- Closes the back of a sampler's base while a moving carriage reaches out through it.
- Datum: base's left end (x), front (y), bench (z). Base 410 long; the panel's outer face is at y 180.
- Stands on a floor plate whose top is at z 10; M4 screws come from below at x 28/110/300/382, y 169.
- Carries the deck at z 67, M4 from above at x 95.5/335.5, y 164. The deck may press with 15 N anywhere along it.
- Meets the case's end walls, which stop at y 158, and reaches down to z 5 at the corners like them.
- Carriage tongue: z 41 to 49, sweeping x 15 to 385. It is fitted from behind, lifted 1.5 mm.
- A straight driver must reach two carriage screws from above, at x 112.5/137.5, y 162.5.
- Hands touch the outside; acid drips possible. 200 a year.

The sweeping tongue nearly cuts this wall in two, so the strips above and below the opening need stiffness of their own. Folding supplies it from one piece of 2 mm 5052, laser-cut and bent: wings at both ends, an 18 mm flange on the floor and a 24 mm flange under the deck.

The slot runs from x 10.5 to 389.5 and is 12 mm high. That leaves 4.5 mm at each end of the sweep, 1.5 mm below the tongue and 2.5 mm above, so 1 mm remains when the tongue is lifted in. Above it, 15.5 mm of wall and the top flange form an angle. With 15 N at the middle of 379 mm it sags about 0.2 mm.

Two 10 mm notches in the top flange end round the driver's axes. Both flanges have holes for pressed-in M4 nuts, since no hand can hold a loose nut there. The wings stop 0.5 mm short of the case's walls.

The laser leaves sharp edges, and hands touch them. So the panel's drawing asks for a 0.3 mm chamfer round the slot's outside and on the free edges of wings and lower corners. It is made by hand, since the panel is too long for the tumbler, and the model leaves it off. The panel is then painted, because acid drips attack bare aluminium.

The model, in build123d:

```python
"""Rear panel. Rear wall with the slot for the carriage's tongue; it stands on the floor plate, and its wings meet the case's end walls at the upright seams. x and y are the base's; z = 0 is the panel's lower edge, 5 mm above the bench."""

import math
from build123d import *

UP = (0, 0, 1)
LEFT = (-1, 0, 0)
RIGHT = (1, 0, 0)
FRONT = (0, -1, 0)
SIDES = (-1, 1)
SHEET = 2
PLATE = 3
EDGE_BREAK = 0.3  # chamfer round the slot's outside and on the free edges of wings and lower corners, made by hand before painting; it isn't drawn
CLINCH_HOLE = {3: 4.2, 4: 5.4}
X_TRAVEL = 320
X_POSE = 80
BASE_L, BASE_D, FOOT_H, DECK_Z, DECK_T = 410, 180, 5, 77, 10
WALL_TOP = DECK_Z - DECK_T
SEAM_Y, SEAM_GAP = 158, 0.5
FLANGE = 18
FLANGE_HOLE = 11
TOP_FLANGE = 24
CHASSIS_Z = FOOT_H + SHEET
FLOOR_Z = CHASSIS_Z + PLATE
FOOT_IN = 28
CASE_SCREW_X = (FOOT_IN, 110, BASE_L - 110, BASE_L - FOOT_IN)
PANEL_SCREWS = [(x, BASE_D - FLANGE_HOLE) for x in CASE_SCREW_X]
DECK_SCREW_X = (95.5, 335.5)
DECK_NUT_Y = 164
DRIVER_WAY = 10  # notches in the rear panel's top flange
CUP = (27.5, 137)
TONGUE_Z = 41
TONGUE_T = 8
SLOT_PLAY = 1.5
TONGUE_TOP = TONGUE_Z + TONGUE_T
RAIL_Y = 150
RUNNER_HOLES = 25
RUNNER_SEAT = 1
CARRIAGE_X = 12.5
NECK = (-17.5, 32.5)
ARM_X = 14
PROBE_X = -19
TOWER_X = CUP[0] + X_POSE - ARM_X - PROBE_X
HANG = (Align.CENTER, Align.CENTER, Align.MAX)
CUT = Mode.SUBTRACT


def facing(spot, out, x=None):
    """A place at spot whose z looks along out."""
    return Location(Plane(spot, x_dir=x, z_dir=out))


def block(x0, x1, y0, y1, z0, z1, mode=Mode.ADD):
    with Locations((min(x0, x1), min(y0, y1), min(z0, z1))):
        Box(abs(x1 - x0), abs(y1 - y0), abs(z1 - z0), align=Align.MIN, mode=mode)


def pad(plane, u0, u1, v0, v1, depth, r=0, mode=Mode.ADD):
    """A rectangle with corners of radius r, extruded from a plane."""
    with BuildSketch(plane) as sketch:
        with Locations(((u0 + u1) / 2, (v0 + v1) / 2)):
            RectangleRounded(u1 - u0, v1 - v0, r) if r else Rectangle(u1 - u0, v1 - v0)
    extrude(sketch.sketch, depth, dir=plane.z_dir, mode=mode)


def profile(plane, corners, depth, r=0, mode=Mode.ADD):
    """A polygon extruded from a plane; its corners have radius r, or their own as a third number."""
    with BuildSketch(plane) as sketch:
        Polygon(*[c[:2] for c in corners], align=None)
        for u, v, radius in [(*c, r)[:3] for c in corners]:
            if radius:
                fillet(sketch.vertices().sort_by_distance((u, v, 0))[0], radius)
    extrude(sketch.sketch, depth, dir=plane.z_dir, mode=mode)


def slots(plane, spots, length, width, depth, angle=0, mode=CUT):
    with BuildSketch(plane) as sketch:
        with Locations(*spots):
            SlotOverall(length, width, rotation=angle)
    extrude(sketch.sketch, depth, dir=plane.z_dir, mode=mode)


def bore(spots, out, d, depth, lead=0):
    """Holes into the face that looks along out, with a 45 degree lead-in."""
    with Locations(*[facing(spot, out) for spot in spots]):
        Cylinder(d / 2, depth, align=HANG, mode=CUT)
        if lead:
            Cone(d / 2, d / 2 + lead, lead, align=HANG, mode=CUT)


def flange(spot, along, leg, length, reach, t, mitre=(False, False)):
    """A square bend of inside radius t and its leg. spot: the outside corner where the bend begins; the wall rises from it along along x leg."""
    plane = Plane(spot, x_dir=leg, z_dir=along)
    profile(plane, [(0, 0, 2 * t), (reach, 0), (reach, t), (t, t, t), (t, 2 * t + 1), (0, 2 * t + 1)], length)
    flat = Plane(spot, x_dir=leg, z_dir=plane.y_dir)
    for cut, end, way in zip(mitre, (0, -length), (-1, 1)):
        if cut:
            profile(flat, [(2 * t, end), (reach, end), (reach, end + way * (reach - 2 * t))], t, mode=CUT)


def channel(plane, u0, u1, web, tips, t, length):
    """A folded U of inside radius t: its web lies at v = web and its legs end at v = tips."""
    inner = web + math.copysign(t, tips - web)
    profile(plane, [(u0, tips), (u0, web, 2 * t), (u1, web, 2 * t), (u1, tips), (u1 - t, tips), (u1 - t, inner, t), (u0 + t, inner, t), (u0 + t, tips)], length)


def at_z(spots, z):
    return [(x, y, z) for x, y in spots]


def along_y(y):
    """A plane at y with (u, v) = (x, z); it extrudes toward the front."""
    return Plane.XZ.offset(-y)


def level(z):
    return Plane.XY.offset(z)


height, floor, bend, start, tips = WALL_TOP - FOOT_H, FLOOR_Z - FOOT_H, 2 * SHEET, 20, SEAM_Y + SEAM_GAP
home, over = TOWER_X - X_POSE, 4.5
with BuildPart() as part:
    channel(level(0), 0, BASE_L, BASE_D, tips, SHEET, height)
    for z0, z1 in ((0, floor + bend + 0.5), (height - bend - 0.5, height)):
        block(start - SHEET, BASE_L - start + SHEET, BASE_D - SHEET, BASE_D, z0, z1, CUT)
    flange((BASE_L - start, BASE_D, floor), LEFT, FRONT, BASE_L - 2 * start, FLANGE, SHEET)
    flange((start, BASE_D, height), RIGHT, FRONT, BASE_L - 2 * start, TOP_FLANGE, SHEET)
    bore(at_z(PANEL_SCREWS, floor + SHEET), UP, CLINCH_HOLE[4], SHEET)
    bore([(x, DECK_NUT_Y, height) for x in DECK_SCREW_X], UP, CLINCH_HOLE[4], SHEET)
    # Two notches let a straight driver down to the carriage's rear screws, at the place where the carriage is fitted
    edge, screw_y = BASE_D - TOP_FLANGE, RAIL_Y + RUNNER_HOLES / 2
    slots(level(height - SHEET), [(TOWER_X + CARRIAGE_X + s * RUNNER_HOLES / 2, edge) for s in SIDES], 2 * (screw_y - edge) + DRIVER_WAY, DRIVER_WAY, SHEET, 90)
    pad(along_y(BASE_D), home + NECK[0] - over, home + X_TRAVEL + NECK[1] + over, TONGUE_Z - SLOT_PLAY - FOOT_H, TONGUE_TOP + RUNNER_SEAT + SLOT_PLAY - FOOT_H, SHEET, 2, CUT)

result = part.part
```
